Inside each cargo box of a delivery robot, a door mechanism lies under the goods. A floor has to cover it and carry them.

Datum in mm: x toward the doors, y from the middle, z from the underside of the box's base.

- Eight M3 standoffs end at z 25: (-190,±150), (-20,±160), (125,±70), (-120,0), (0,0).
- The mechanism below reaches z 22 and must stay free.
- Box walls: inner faces at x -208.3 and y ±174.3, corners rounded.
- Two door leaves shut across the front, one from y 0.6 to 164, the other mirrored. Their backs then stand at x 146.5. The floor must stop them if someone pushes them inward.
- Goods: 100 N.
- Drinks get spilt. A soft tray lies on the floor with its rim against the walls and catches them; it is lifted out to be washed.
- 1,600 a year.

Damp under the tray, wiping and a flat shape point to bare stainless 304, laser-cut, with no bending and no coating to wear through.

The space below decides the thickness. Take the full 100 N midway between two standoffs 171 mm apart, on a strip 100 mm wide. At 1.5 mm thick it would sag about 100 x 171³ / (48 x 193,000 x 28) = 1.9 mm, inside the 3 mm above the mechanism. The front corners overhang the line between their standoffs by up to 97 mm, and the next standoff is 125 mm behind that line. With the full load right on a corner, the same strip would sag about 100 x 97² x (97 + 125) / (3 x 193,000 x 28) = 13 mm, far more than the 3 mm. So the sheet is 3 mm thick, where the same sum gives 1.6 mm. The line between the standoffs gives too: the strip presses on it with 100 x (97 + 125) / 125 = 178 N, 40 mm from one standoff and 131 mm from the other, and it sags about 178 x 40² x 131² / (3 x 193,000 x 225 x 171) = 0.2 mm. That adds 0.4 mm at the corner, which makes 2.0 mm in all. At 2.5 mm the two would come to 3.4 mm, and the corner would touch the mechanism. The 3 mm sheet makes the floor weigh 2.9 kg, twice as much as 1.5 mm would. A full load set right there is still to be tested.

The outline keeps about 0.8 mm from the walls, so the two pass each other freely at assembly. Water would run through that gap to the door drives, so the tray has to keep spills off the floor, and the floor is wiped, never rinsed. Eight 3.4 mm holes take M3 screws into the standoffs.

Two lips, each 90 mm wide, run forward to x 146.2. A shut leaf has 0.3 mm of play before it meets its lip, so the lip backs it without holding it open. Between and beside the lips the edge stays back at x 142.5.

The model, in build123d:

```python
"""False floor."""

import math
from build123d import *

THIN = 2.5
CLEAR = {3: 3.4, 4: 4.5, 5: 5.5, 6: 6.6, 2.2: 2.6, 2.9: 3.3, 3.5: 3.9}  # clearance hole by screw
BOX_X = (-211, 146)
BOX_Y = 177
HINGE_X = 154.5
LEAF_T = 12
SKIN_T = 2
SKIN_X = -LEAF_T / 2 - SKIN_T
LEAF_STOP = HINGE_X + SKIN_X - 0.3  # x of the stops behind the shut leaves
FALSE_FLOOR_Z, FALSE_FLOOR_T = 25, 3  # thinner, a loaded front corner would sag on to the mechanism
FALSE_FLOOR_POSTS = [(-190, 150), (-20, 160), (125, 70), (-120, 0), (0, 0)]


def both(points):
    """The points and their mirror images in y."""
    return [(p[0], side * p[1], *p[2:]) for p in points for side in ((-1, 1) if p[1] else (1,))]


def oblong(u0, u1, v0, v1, radius=0):
    return [(u0, v0, radius), (u1, v0, radius), (u1, v1, radius), (u0, v1, radius)]


def outline(corners, inset=0):
    """A closed wire through corners (u, v, radius), moved inward by inset."""
    points = [Vector(*c[:2]) for c in corners]
    hand = math.copysign(1, sum(a.cross(b).Z for a, b in zip(points, points[1:] + points[:1])))
    turns = []
    for before, p, after, corner in zip(points[-1:] + points, points, points[1:] + points[:1], corners):
        a, b = (p - before).normalized(), (after - p).normalized()
        angle = math.atan2(a.cross(b).Z, a.dot(b))
        p += Vector(-a.Y - b.Y, a.X + b.X) * (hand * inset / (1 + a.dot(b)))
        radius = max(corner[2] - inset * hand * math.copysign(1, angle), 0.6) if any(corner[2:]) else 0
        reach = radius * math.tan(abs(angle) / 2)
        turns.append((p - a * reach, p + (b - a).normalized() * (radius / math.cos(angle / 2) - radius), p + b * reach) if radius else (p,))
    edges = []
    for turn, following in zip(turns, turns[1:] + turns[:1]):
        if len(turn) > 1:
            edges.append(Edge.make_three_point_arc(*turn))
        edges.append(Edge.make_line(turn[-1], following[0]))
    return Wire(edges)


XY = Plane.XY
CUT = Mode.SUBTRACT

with BuildPart() as floor:
    with BuildSketch(XY.offset(FALSE_FLOOR_Z)):
        add(Face(outline(oblong(*BOX_X, -BOX_Y, BOX_Y, 8), THIN + 1)))
        add([Face(outline(oblong(130, LEAF_STOP, y - 45, y + 45, 3))) for y in (-65, 65)])  # the leaves shut against these lips
        with Locations(*both(FALSE_FLOOR_POSTS)):
            Circle(CLEAR[3] / 2, mode=CUT)
    extrude(amount=FALSE_FLOOR_T)

result = floor.part
```
